The rear end of a trainer's pedal bar turns on a crank pin. This part houses the two bushes between them. Measure along the pin from the bar's centre line, outwards positive.

- Bar: rectangular steel tube, 38.1 mm wide and 25.4 mm high, ending at this part and square to it. Permanent joint.
- Pin: 18 mm journal between the crank's face at -60.5 mm and the pin's head at +22 mm.
- Bushes: 18 × 24 × 18 mm overall, with a 3 mm flange, pressed in from both ends. A spring washer takes 0.9 mm at the crank.
- Load: 867 N from the bar, once a turn, for 3.3 million turns.
- Make 40,000 a year, two for each machine.

The bushes should stand as far apart as the pin allows, to keep the bar from rocking. Taking two flanges and the washer from the 82.5 mm journal leaves a sleeve of 75.6 mm, from -56.6 to +19 mm. Its outer end is then level with the bar's side.

The outer bush, nearly under the bar, takes about 700 N and the inner one the rest. The sleeve itself bends with only about 8 N·m, so S235 tube is enough.

I choose 28.6 mm outside, which leaves a 2.3 mm wall around the 24 mm bore. It also stands 1.6 mm above and below the bar, which gives the weld a corner to fill. Welding on one side pulls the tube slightly oval, so the bore is reamed afterwards for the press fit.

CAD program (CadQuery, mm):

```python
"""Bar sleeve."""

import cadquery as cq

INCH = 25.4
TRACK_Y = 182
BUSH_FLANGE = 3
BAR_BUSH_D = 24
BAR_SLEEVE_D = 1.125 * INCH
WAVE_H = 0.9
SLEEVE_OUT = 201
CRANK_Y = 112
EYE_T = 19
CRANK_FACE = CRANK_Y + EYE_T / 2
BAR_SLEEVE_IN = CRANK_FACE + WAVE_H + BUSH_FLANGE

d = BAR_SLEEVE_D
bore = BAR_BUSH_D
z0 = BAR_SLEEVE_IN - TRACK_Y
z1 = SLEEVE_OUT - TRACK_Y

result = (
    cq.Workplane("XY", origin=(0, 0, z0))
    .circle(d / 2)
    .circle(bore / 2)
    .extrude(z1 - z0)
)
```
